Between the tubular pole of a rover's hand guide and its T-shaped grip we need a connecting piece.

All lengths count from the pole's upper end, along its axis. The pole has a bore of 16.225 mm and 4 mm cross holes at 6 and 95 below the end. Pins through them also hold a plastic collar and a hand sleeve on the outside, and they should hold your part as well. The grip's axis lies 66 above. The grip will be bored to suit, to 3 mm short of its axis, and has one M6 screw coming down the middle.

A person pulls on the grip with 200 N, square to the pole and to the pins. The part is outdoors and partly in view. Annual need: 40.

Standard 6061 bar of 15.875 mm slides into the 16.2 mm bore, so nothing has to be turned. It is sawn to 182 mm: 63 stand out to reach the floor of the grip's socket, and 119 lie inside the pole.

That long overlap matters because the fit is loose. With 0.35 mm of play over 119 mm, the rod can lean by less than 0.2°.

Bending is greatest at the pole's end: 200 × 0.066 = 13.2 N·m. The solid rod has 393 mm³ and sees 34 MPa. The two 4 mm pin holes are drilled across at 24 and 113 mm from the lower end. They run square to the pull, so they lie on the neutral axis and cost hardly any strength.

The top is tapped M6, 18 deep, for the grip's screw. The rod is left bare, since the alloy stands rain well enough.

The part in build123d (millimetres):

```python
"""Handle stem. z runs up the pole's axis, and the pole's upper end lies at z = 497."""

from functools import cache
from build123d import *

X = Vector(1, 0, 0)
Z = Vector(0, 0, 1)
ON_FLOOR = (Align.CENTER, Align.CENTER, Align.MIN)
POLE_SPAN = (20, 497)
COLLAR_SEAT = 12
STEM_D, STEM_SPAN = 15.875, (378, 560)
PIN_D = 4
STEM_PINS = (402, POLE_SPAN[1] - COLLAR_SEAT / 2)


def pierce(face, spots, d, depth=10):
    """Holes at the spots of a face, reaching depth to both sides of it."""
    if spots:
        with Locations(*[face.location * Pos(*s) for s in spots]):
            Cylinder(d / 2, 2 * depth, mode=Mode.SUBTRACT)


def post(at, d, h, mode=Mode.ADD):
    """A cylinder that stands on a place."""
    with Locations(at):
        Cylinder(d / 2, h, align=ON_FLOOR, mode=mode)


def level(z, up=1):
    """A face square to the pole's axis at the height z; it looks up the pole, or down it when up is -1."""
    return Plane((0, 0, z), X, Z * up)


def span(ends):
    return ends[1] - ends[0]


STEM_TAP = 18


@cache
def make_handle_stem():
    with BuildPart() as stem:
        post((0, 0, STEM_SPAN[0]), STEM_D, span(STEM_SPAN))
        pierce(level(STEM_SPAN[1]), [(0, 0)], 6, STEM_TAP)  # M6
        pierce(Plane.XZ, [(0, s) for s in STEM_PINS], PIN_D)
    return stem.part


result = make_handle_stem()
```
